On a cloth tester, this piece joins the lower jaw of a grip to the force cell that pulls it. The datum is the cell's axis where it meets this piece.

- Cell: end face 50.8 mm wide and 19.1 mm high, with an M12 thread 12.7 mm deep on its axis.
- Lower jaw: a steel bar 17 mm thick whose underside is 29 mm below the axis. Its rear edge lies 17.5 mm from the cell's face, and its joint with this piece is never opened.
- The jaw's clamp bar stands above it. The bar's rear face is 22.5 mm from the cell's face, and its top is 14 mm above the axis. It must lift off freely.
- Pull: up to 12.5 kN along the axis.
- The cell's face must be square to the jaw's underside.
- Indoor use, 80 a year.

The pull acts 12 mm above the jaw's top, so the piece is bent where it leaves the jaw. A block 60 mm wide and 20 mm thick sees 12,500 x 12 / (60 x 20²/6) = 38 MPa there. S355 carries that easily and welds well.

Finished 20 mm thick, it is let 2.5 mm into the jaw's edge, welded there, and stays 2.5 mm clear of the clamp bar. The cell's M12 screw enters from that side, so its head is sunk 12.2 mm. The 7.8 mm left under the head once the seat is faced lets a 20 mm screw reach 12.2 mm into the cell.

A fillet weld in front of the block would foul the clamp bar, whose heel stands on the jaw there. So the jaw's top edge has a 6 mm bevel along the block, and the weld fills it with a throat of 4 mm and is dressed flush. Fillets run down the block's sides. Tipping the block about the jaw's underside, the pull puts 12,500 x 29 / 14 = 26 kN on the front weld. Over 48 x 4 mm that is 135 MPa, even without the side fillets, and such a weld in S355 may carry about 240.

The block is 43 mm high, from the jaw's underside to the clamp bar's top. It is milled from bar. The cell's seat is faced only after welding, because the heat would tilt it. So the block is milled 21 mm thick, with the extra 1 mm on the cell's side, and faced to 20 mm, square to the jaw's underside, once it is welded. A block milled to 20 mm would be down to 19 mm after the same cut, and the screw would reach for 13.2 mm in a thread 12.7 mm deep and bottom before it clamps.

The part in FreeCAD (millimetres):

```python
"""Pull lug, as milled for welding. The face that meets the cell is then cut to z = 0, the origin on the cell's axis."""

import FreeCAD as App
import Part
from FreeCAD import Vector

CLEAR = {3: 3.4, 4: 4.5, 5: 5.5, 6: 6.6, 8: 9, 10: 11, 12: 13}
COUNTERBORE = {5: 9.5, 6: 11, 8: 14.5, 10: 17.5, 12: 19}
SIDE_H = 80
BLOCK_H = 30
DECK_Z = SIDE_H + BLOCK_H
JAW_T = 17
BAR_T = 26
M12_SINK = 12.2
BAR_Z = DECK_Z + JAW_T
TOP_Z = BAR_Z + BAR_T
LUG_T = 20
WELD_STOCK = 1  # cut from the cell's seat after welding
LUG_W = 60
CELL_Z = 139


def slab(x, y, z):
    """A box between the limits x, y and z."""
    return Part.makeBox(x[1] - x[0], y[1] - y[0], z[1] - z[0], Vector(x[0], y[0], z[0]))


def span(width):
    return -width / 2, width / 2


def counterbored(m, sink, depth, top):
    down = Vector(0, 0, -1)
    hole = Part.makeCylinder(CLEAR[m] / 2, depth, top, down)
    bore = Part.makeCylinder(COUNTERBORE[m] / 2, sink, top, down)
    return hole.fuse(bore)


lug = slab(span(LUG_W), (DECK_Z - CELL_Z, TOP_Z - CELL_Z), (-WELD_STOCK, LUG_T))
lug = lug.cut(counterbored(12, M12_SINK, LUG_T + WELD_STOCK, Vector(0, 0, LUG_T)))

result = lug.removeSplitter()
Part.show(result)
```
